Two of these tie the back plate of a toy robot to the blocks that hold it, one on each side. Three pins stand up from a common plane: taking the corner pin as the origin, the others are at 12 mm along x and at 6 mm along y. Each has a 3.7 mm shank, a collar 4.4 mm across that rises 0.8 mm above the plane, and lips that catch at 5.1 mm and end at 6 mm. The right side needs the mirror image of the left, yet both should use one part. A child presses it on and prises it off, at about 25 N a pin, 60,000 pieces a year.

An L that works either way up needs no second hand. So each hole has the same counterbore at both ends, 4.6 mm wide and 0.8 mm deep: one takes the pin's collar, the other its lips.

The beam is 5.8 mm thick and 5.8 mm wide, which leaves 1 mm of ABS beside a 3.8 mm hole and 0.6 mm at the counterbores. The long leg has a third hole halfway, at the same 6 mm spacing, free for other parts. The ends are round, and the inner corner has a 0.5 mm radius, since prising bends the legs apart just there.

All holes run the same way, so a plain open-and-shut mould makes it, without slides.

CAD program (CadQuery, mm):

```python
"""Angle beam 3. The long leg lies along x; one more hole stands beside the first.
z = 0 is the middle of its thickness, 3 mm above the plane from which the pins stand up."""

import cadquery as cq

P = 6  # hole pitch
GAP = 0.1  # every face stands this far inside its line of the grid
BEAM = P - 2 * GAP
HOLE, CBORE, CBORE_DEPTH = 3.8, 4.6, 0.9


def pin_hole(length=P):
    """Runs down from its mouth at z = 0. The counterbores take a pin's collar and lip."""
    return (
        cq.Workplane("XY")
        .circle(HOLE / 2)
        .extrude(-length)
        .union(cq.Workplane("XY").circle(CBORE / 2).extrude(-CBORE_DEPTH))
        .union(cq.Workplane("XY", origin=(0, 0, -length)).circle(CBORE / 2).extrude(CBORE_DEPTH))
    )


def bar(holes):
    """A beam along x, its first hole at the origin."""
    return (
        cq.Workplane("XY")
        .center((holes - 1) * P / 2, 0)
        .slot2D((holes - 1) * P + BEAM, BEAM)
        .extrude(BEAM / 2, both=True)
    )


holes = 3

beam = (
    bar(holes)
    .union(bar(2).rotate((0, 0, 0), (0, 0, 1), 90))
    .edges("|Z")
    .edges(cq.selectors.NearestToPointSelector((BEAM / 2, BEAM / 2, 0)))
    .fillet(0.5)
)
for place in [(0, P, P / 2)] + [(k * P, 0, P / 2) for k in range(holes)]:
    beam = beam.cut(pin_hole().translate(place))

result = beam
```
